- Function: raise a threaded cage that clamps a wire. The screw turns in place and must not fall out when loosened.
- All heights start at the top face of a fixed bronze bar, on which the tip bears.
- Cage: M3 × 0.5 thread, 2.5 mm long. It sits from 0.3 to 2.8 mm when open and from 4.0 to 6.5 mm when shut.
- Housing: a chamber 4.8 mm wide, closed at 10.3 mm by a shoulder. A shaft of 3.8 mm diameter leads on from there to the fitter.
- Tool: screwdriver with an ISO 2380 blade, 0.6 × 3.5 mm.
- Torque: 0.5 N·m normally, 0.8 N·m from a heavy hand, which gives about 1,800 N.
- Cabinet air, −40 to 70 °C.
- 400,000 pieces a year.

At 400,000 a year a screw is headed from wire and its thread rolled, with almost no waste. 23MnB4 forms well soft and hardens afterwards to 32 HRC. The thread's 5.0 mm² stress area then carries 1,800 / 5.0 = 360 MPa, plus torsion. Zinc plating protects it.

The head is 4.5 mm across. It turns freely in the 4.8 mm chamber but cannot pass the 3.8 mm shaft, so the screw stays captive without another part. Head and shank are 2.6 and 7.4 mm long, 10.0 mm together, which leaves 0.3 mm of float under the shoulder.

The slot is 0.8 mm wide for the 0.6 mm blade and 1.0 mm deep, with 1.6 mm of head left beneath.

The shank stays unthreaded for 0.8 mm under the head, where the rolled thread runs out. The shut cage stops 0.9 mm short of the head, so it never reaches that length. A 0.3 mm chamfer at the tip starts the thread and leaves a flat 2.4 mm across to press on the bar.

CAD program (build123d, mm):

```python
"""Clamp screw. Z points up the screw from the head's underside, 7.4 mm above the bar when the tip bears on it."""

from build123d import *

EDGE_R = 0.3
THREAD = 3.0
SHANK = 7.4
HEAD_D = 4.5
HEAD_H = 2.6
HEAD_EDGE = 0.2
SLOT_W = 0.8
SLOT_H = 1.0

with BuildPart() as screw:
    Cylinder(HEAD_D / 2, HEAD_H, align=(Align.CENTER, Align.CENTER, Align.MIN))
    Cylinder(THREAD / 2, SHANK, align=(Align.CENTER, Align.CENTER, Align.MAX))
    chamfer(screw.edges().group_by(Axis.Z)[0], EDGE_R)
    chamfer(screw.edges().group_by(Axis.Z)[-1], HEAD_EDGE)
    with Locations((0, 0, HEAD_H)):
        Box(HEAD_D, SLOT_W, 2 * SLOT_H, mode=Mode.SUBTRACT)

result = screw.part
```
